Lining of a goods compartment in a hotel delivery robot; food and drinks stand in it. Datum: centre of the compartment's mouth, depth measured inward.

- Goods: 15 kg, carton 240 wide × 220 high × 270 mm deep.
- Space: steel walls 286 mm apart with nut heads 2 mm high; floor and ceiling sheets 268 mm apart; back plate 318 mm in, with a window behind the middle of the rear wall.
- In each wall two M4 stud ends stand out 4 mm, 174 and 250 mm in.
- In one compartment, nut heads 8 mm across also stand at the upper corners, 139 mm from the centre plane and 10 mm below the ceiling.
- Four 3.5 mm tapping screws come through the back plate on a 220 × 200 mm pattern, centred 0.8 mm below the datum.
- A light beam crosses at mid-height, 6 mm inside the mouth.
- A lamp snaps into a 26 mm hole in the rear wall, 95 mm above the screw pattern's centre.
- A separate lip is bonded across the mouth's lower edge.
- Easy to wipe clean. 4,000 a year.

One seamless tub is easiest to wipe, and 4,000 a year justify a mould. ABS bonds to the lip with solvent.

The tub is 281 mm wide outside, which leaves 2.5 mm a side for the nut heads. Walls are 2.5 mm thick. With 0.6 degrees of draft, the inside shrinks from 276 × 260 mm at the mouth to about 269 × 253 at the rear, still ample for the carton. The draft also clears the stud ends, but by only 0.3 mm a side at 174 mm in. Centring the tub is not enough, as a wall this large can warp by more. The tub must become 279 mm wide outside, which leaves 1.3 mm there and about 267 mm inside at the rear. Corners of 25 mm radius leave no dirt traps and clear the nuts under the ceiling.

The floor need not carry 15 kg alone. Its underside lies 0.7 mm above the steel at the mouth and about 4 mm at the rear, so it sags a little and then rests.

A flange of 284 × 266.4 mm frames the mouth. Four bosses behind the rear wall reach the back plate and take the screws, so no screw shows inside. The fifth, in the middle, faces the plate's window and bears on nothing, so leave it out of the mould. The two 5.5 mm beam holes are drilled afterwards, as they lie across the draw.

CAD program (CadQuery, mm):

```python
"""Bay liner. Z runs inward from the mouth and Y up. The origin is the flange's centre, 0.8 mm below the compartment's, as the flange stands on the floor."""

import cadquery as cq

BAY_H, BAY_FRONT, BAY_REAR = 268, -104, 205
BAY_BEAM_Y, BAY_BEAM_D = BAY_FRONT + 6, 5.5  # level light beam in each bay's mouth, ahead of the carton, and its holes
LINER_H = BAY_H - 1.6
SHEET = 2
WALL_X = 143
WALL_REAR = 214
WALL_OUT = WALL_X + SHEET


def liner_body(wall):
    profile = (
        cq.Sketch()
        .rect(281 - 2 * wall, LINER_H - 1.4 - 2 * wall)
        .vertices()
        .fillet(25 - wall)
    )
    return (
        cq.Workplane("XY", origin=(0, 0, -1))
        .placeSketch(profile)
        .extrude(BAY_REAR - BAY_FRONT + 1 - wall, taper=0.6)
        .faces(">Z")
        .edges()
        .fillet(10 - wall)
    )


drilled = True

depth = BAY_REAR - BAY_FRONT
post_h = WALL_REAR - BAY_REAR
screws = [(x, y) for x in (-110, 110) for y in (-100, 100)]

flange = (
    cq.Workplane("XY")
    .rect(2 * WALL_X - 2, LINER_H)
    .extrude(2.5)
    .edges("|Z")
    .fillet(3)
)
below = cq.Workplane("XY").rect(2 * WALL_OUT, 2 * WALL_OUT).extrude(-5)
body = liner_body(0).union(flange).cut(liner_body(2.5)).cut(below)

# posts that reach the wall behind
body = body.union(
    cq.Workplane(obj=cq.Solid.makeCone(2.7, 2.5, post_h, cq.Vector(0, 0, depth)))
)
for x, y in screws:
    body = body.union(
        cq.Workplane(obj=cq.Solid.makeCone(3.7, 3.5, post_h, cq.Vector(x, y, depth)))
    )

# screw holes
body = body.cut(
    cq.Workplane("XY", origin=(0, 0, depth))
    .pushPoints(screws)
    .circle(2.8 / 2)
    .extrude(post_h + 1)
)

# lamp hole
body = body.cut(
    cq.Workplane("XY", origin=(0, 95, depth - 3)).circle(26 / 2).extrude(4.5)
)

# light beam holes
if drilled:
    body = body.cut(
        cq.Workplane("YZ", origin=(0, (BAY_H - LINER_H) / 2, BAY_BEAM_Y - BAY_FRONT))
        .circle(BAY_BEAM_D / 2)
        .extrude(WALL_OUT, both=True)
    )

result = body
```
